A small control board stands upright on a power supply's main board. This part joins them electrically and holds the small one up.
- Both boards are 1.6 thick and meet at a right angle. The control board is 36 wide and its lower edge rests on the main board.
- Twelve circuits cross. Two of them need 3 mm of creepage from the other ten.
- All joints are soldered: on the main board from below, on the control board from its far face.
- Currents are small, under 1 A each.
- Up to 8 mm is free in front of the control board.
- Air inside reaches 65 °C; flame rating V-0.

Quantity: 100,000 a year.

Twelve light circuits round a corner is the job of a stock angled pin header, so I buy one: 1 x 13 at 2.54 pitch in glass-filled PBT V-0, 33 long on the 36 mm board.

The thirteenth place solves the creepage. Pin 11 is left out, which puts 5.08 between its neighbours, or 4.3 mm of clear gap with pins 0.75 across. With all pins fitted it would be 1.8. Ten circuits sit on one side of the gap and two on the other.

The block lies flat against the control board, which steadies it. The pins pass through that board 2.5 above the main one and stand 1.2 out behind for solder. In front they turn down 5.6 from the board's far face and reach 1.4 below the main board.

The model, in FreeCAD:

```python
"""Header."""

import FreeCAD as App
import Part
from FreeCAD import Vector

BOARD_T = 1.6
LEAD_END = -BOARD_T - 1.4
PITCH = 2.54
HEADER_ROW, HEADER_Z, HEADER_PIN = -5.6, 2.5, 0.75
HEADER_XS = [(k - 6) * PITCH for k in range(13) if k != 10]  # one pin is left out for creepage

length = 2 * HEADER_XS[-1] + PITCH
body = Part.makeBox(
    length, PITCH, PITCH,
    Vector(-length / 2, -BOARD_T - PITCH, HEADER_Z - PITCH / 2),
)
leads = [
    Part.makeCylinder(HEADER_PIN / 2, HEADER_Z + 0.5 - LEAD_END, Vector(x, HEADER_ROW, LEAD_END))
    for x in HEADER_XS
]
contacts = [
    Part.makeCylinder(
        HEADER_PIN / 2 - 0.02, 1.2 - HEADER_ROW,
        Vector(x, HEADER_ROW, HEADER_Z), Vector(0, 1, 0),
    )
    for x in HEADER_XS
]

result = body.multiFuse(contacts + leads).removeSplitter()
Part.show(result)
```
